Both ends of a sliding 5 mm feeler rod need a light contact piece that touches a wall, or the same piece on another carriage, before anything else on that level does. The rod is cross-drilled for M2 screws 5 and 13 mm from its end; one end's holes run horizontally and the other's vertically, and one design must serve both, ten a year. Contact may come up to 35 mm to one side of the rod's axis, with 8 N along the rod if the drive stalls.

Because the two ends are drilled at right angles, one shape serves as an upright flag at one end and a level one at the other. When two carriages meet, an upright edge crosses a level one, and they cannot easily slip past each other.

I cut it from 1 mm aluminium sheet. The leading edge stands 21 mm beyond the rod's end and reaches 43 mm to the side. The blade tapers from 16 mm at its base to 4 mm at the tip, which saves weight where little strength is needed. At the end opposite the tip, a 10 mm fold gives the thin sheet a second contact edge, square to the first.

The tab is 8.75 mm wide at the first screw and 8 mm at the second. With 8 N at the tip the moment is 8 × 43 = 344 N mm, about 28 MPa of bending across the first hole, which this sheet bears easily. Two screws 8 mm apart keep the flag from turning.

CAD program (build123d, mm):

```python
"""Flag. x counts from the leading edge, 21 mm beyond the rod's end, back along the rod; y = 0 is in line with the rod's axis, and the face at z = 0 lies on the rod."""

from build123d import *

CLEAR = {2: 2.2, 2.5: 2.7, 3: 3.2}
FLAG_T, FLAG_H, FLAG_TIP, FLAG_BASE, FLAG_L, FLAG_TAB, FLAG_LOW, FLAG_FOLD_L, FLAG_FOLD = 1, 43, 4, 17, 38, 8, 8, 22, 10
FLAG_SCREWS = (26, 34)


def outline(*corners):
    """A polygon, anticlockwise; a third number rounds that corner."""
    with BuildSketch() as sketch:
        Polygon(*[c[:2] for c in corners], align=None)
        for x, y, *radius in corners:
            if radius:
                fillet(sketch.vertices().sort_by_distance((x, y))[0], radius[0])
    return sketch.sketch


FLAG_ROOT = 2 * FLAG_T - FLAG_LOW


def flag_blade():
    tab = FLAG_TAB / 2
    with BuildSketch() as blade:
        add(outline((0, FLAG_ROOT), (FLAG_FOLD_L, FLAG_ROOT), (FLAG_FOLD_L, FLAG_ROOT + 0.5), (FLAG_FOLD_L + 8, -tab), (FLAG_L, -tab, 2), (FLAG_L, tab, 2), (FLAG_BASE - 1, tab, 1.5), (FLAG_TIP, FLAG_H, 1.5), (0, FLAG_H, 1.5)))
        with Locations(*[(x, 0) for x in FLAG_SCREWS]):
            Circle(CLEAR[2] / 2, mode=Mode.SUBTRACT)
    return blade.sketch


t = FLAG_T
with BuildPart() as flag:
    extrude(flag_blade(), t)
    with BuildSketch(Plane.YZ):
        with Locations((FLAG_ROOT, -t)):
            Circle(2 * t)
            Circle(t, mode=Mode.SUBTRACT)
            Rectangle(3 * t, 3 * t, align=(Align.MAX, Align.MIN), mode=Mode.INTERSECT)
        with Locations((-FLAG_LOW, -t)):
            Rectangle(t, FLAG_FOLD - 2 * t, align=(Align.MIN, Align.MAX))
    extrude(amount=FLAG_FOLD_L)

result = flag.part
```
